Two racks slide in opposite directions on either side of this gear, which makes a gripper's jaws move together. Its axis is a fixed 7.97 mm journal; the racks' pitch lines lie 12 mm from it on both sides, with module 1, 20° teeth that are 9.75 wide at the pitch line and 7.15 at the tips. The pocket is 32 mm across and leaves 10 mm of axial room between a collar and a shim, which a wave washer presses against the gear with 25 N, and the gear is pushed in along its axis between racks already in place. Each rack moves 20 mm, a blocked jaw puts 264 N on the teeth, play between the teeth should stay below 0.1 mm at each rack, and one gear for each gripper makes 2,000 a year.

Pitch lines 12 mm from the axis at module 1 fix the gear at 24 teeth, with a tip diameter of 26. A width of 10 covers the racks' teeth at the pitch line.

At the narrow rack tips only 7.15 is in contact, so the 264 N bends a tooth with 264 / (7.15 × 1 × 0.34) = 109 MPa. Strength is ample and wear decides the material: 42CrMo4, turned, hobbed, hardened to 48 HRC and ground.

The tooth gaps are 0.08 wider than the racks' teeth. That keeps the play between the teeth under 0.1 and still lets the gear turn freely. The tooth tips are chamfered by 0.3 at both ends, so that the gear finds both racks when it is pushed in.

CAD program (CadQuery, mm):

```python
"""Pinion."""

import math
import cadquery as cq

LEAD = 0.3  # lead-in on the bore and the tooth tips
MODULE, TEETH, PRESSURE_ANGLE, BACKLASH = 1, 24, 20, 0.08
PINION_W = 10
AXLE_D = 8
PITCH_R = MODULE * TEETH / 2
RACK_PITCH = math.pi * MODULE

tip, root = PITCH_R + MODULE, PITCH_R - 1.25 * MODULE
base = PITCH_R * math.cos(math.radians(PRESSURE_ANGLE))


def involute(r):
    pressure = math.acos(base / r)
    return math.tan(pressure) - pressure


def flank(r, side):
    """A point on one side of the gap that is centred on +x."""
    angle = (RACK_PITCH / 2 + BACKLASH) / (2 * PITCH_R) - involute(PITCH_R) + involute(max(r, base))
    return r * math.cos(angle), side * r * math.sin(angle)


radii = [base + (tip + 0.1 * MODULE - base) * (k / 5) ** 1.5 for k in range(6)]
gap = (
    cq.Workplane("XY")
    .moveTo(*flank(root, -1))
    .lineTo(*flank(base, -1))
    .spline([flank(r, -1) for r in radii[1:]], includeCurrent=True)
    .lineTo(*flank(radii[-1], 1))
    .spline([flank(r, 1) for r in reversed(radii[:-1])], includeCurrent=True)
    .lineTo(*flank(root, 1))
    .threePointArc((root, 0), flank(root, -1))
    .close()
    .extrude(PINION_W)
)
gaps = (
    cq.Workplane("XY")
    .polarArray(0, 180 / TEETH, 360, TEETH)
    .eachpoint(lambda loc: gap.val().moved(loc))
)

# The tooth tips are chamfered, to slide into mesh
pinion = (
    cq.Workplane("XY")
    .circle(tip)
    .circle(AXLE_D / 2)
    .extrude(PINION_W)
    .edges("%CIRCLE")
    .chamfer(LEAD)
    .cut(gaps)
)

result = pinion
```
